A blowtorch's hand pump screws into its tank as a unit. This part joins the pump's barrel to the tank. Heights are from the outer face of the tank's bushing.

- The bushing is threaded 1 inch x 16 from 0 to −12.5 mm. A pocket 24 mm wide follows, down to −15 mm.
- A lead ring, 20 x 24 x 1.5 mm, lies on the pocket's floor. It must be pressed to seal.
- The brass barrel, 20 mm outside, passes through. It is soft soldered.
- The pump's cap begins at +27 mm.
- Holds 6 bar at proof, plus 150 N of pull on the pump.
- Slackened with a spanner to let air off, and removed for service.
- 4,000 a year.

The lead ring must take all the clamping, so nothing else may touch first. A plain nose, 23.4 mm across, enters the pocket by 1 mm and presses the ring, while the collar's shoulder stays 1 mm above the bushing.

I turn it from 28 mm hexagon bar in C360 brass. The bar gives the spanner flats without milling and is the thread's 25.4 mm plus a small shoulder. The flats are 6.5 mm high. The thread is 7 mm long and ends in a relief, where 1.5 mm of wall remains round the bore.

The bore is 20.1 mm for a thin solder film over 27.5 mm of length. Pressure on the barrel and the pull make about 340 N, or 0.2 MPa in the solder. The top ends at +14 mm, well below the cap.

The model, in FreeCAD:

```python
"""Pump collar.

Heights are from the collar's shoulder, 1 mm above the bushing's outer face.
Only POCKET_Z and COLLAR_Z are from the flat on the tank, 5 mm below that face.
"""

import math

import FreeCAD as App
import Part
from FreeCAD import Vector

PUMP_D, PUMP_P = 25.4, 25.4 / 16  # 1 inch x 16; slackening the pump lets the air off
SOLDER_GAP = 0.1
POCKET_Z = -10
GASKET_T = 1.5
BARREL_D = 20
COLLAR_Z, COLLAR_AF, COLLAR_HEX, COLLAR_H = 6, 28, (2, 8.5), 13
COLLAR_THREAD, COLLAR_NOSE_D = 10.5, 23.4
COLLAR_END = POCKET_Z + GASKET_T - COLLAR_Z


def corners(af, z0, z1):
    """The turned outline of a hexagon, with its corners chamfered."""
    return (af - 0.2, z0), (af * 1.2, z0 + af / 16), (af * 1.2, z1 - af / 16), (af - 0.2, z1)


def relief(d, pitch):
    """Diameter and width of the groove in which an outside thread ends."""
    return round(d - 1.4 * pitch, 1), 2 if pitch <= 1 else 2.5


d = COLLAR_AF - 0.2
root, width = relief(PUMP_D, PUMP_P)

# (diameter, height)
outline = [
    (0, COLLAR_END),
    (COLLAR_NOSE_D, COLLAR_END),
    (COLLAR_NOSE_D, -COLLAR_THREAD),
    (PUMP_D, 1 - COLLAR_THREAD),
    (PUMP_D, -width),
    (root, -width),
    (root, 0),
    (d, 0),
    *corners(COLLAR_AF, *COLLAR_HEX),
    (d - 1, COLLAR_HEX[1]),
    (d - 1, COLLAR_H),
    (0, COLLAR_H),
]

length = COLLAR_H - COLLAR_END

hex_r = COLLAR_AF / math.cos(math.pi / 6) / 2
hex_points = [
    Vector(hex_r * math.cos(i * math.pi / 3), hex_r * math.sin(i * math.pi / 3), COLLAR_END)
    for i in range(6)
]
hexagon = Part.Face(Part.makePolygon(hex_points + hex_points[:1])).extrude(Vector(0, 0, length))

points = [Vector(diameter / 2, 0, z) for diameter, z in outline]
profile = Part.Face(Part.makePolygon(points + points[:1]))
collar = profile.revolve(Vector(0, 0, 0), Vector(0, 0, 1), 360)
top_edges = [e for e in collar.Edges if e.BoundBox.ZMin > COLLAR_H - 0.01]
collar = collar.makeFillet(1.5, top_edges)
collar = collar.common(hexagon)

bore = Part.makeCylinder((BARREL_D + SOLDER_GAP) / 2, length + 2, Vector(0, 0, COLLAR_END - 1))
collar = collar.cut(bore)

result = collar
Part.show(result)
```
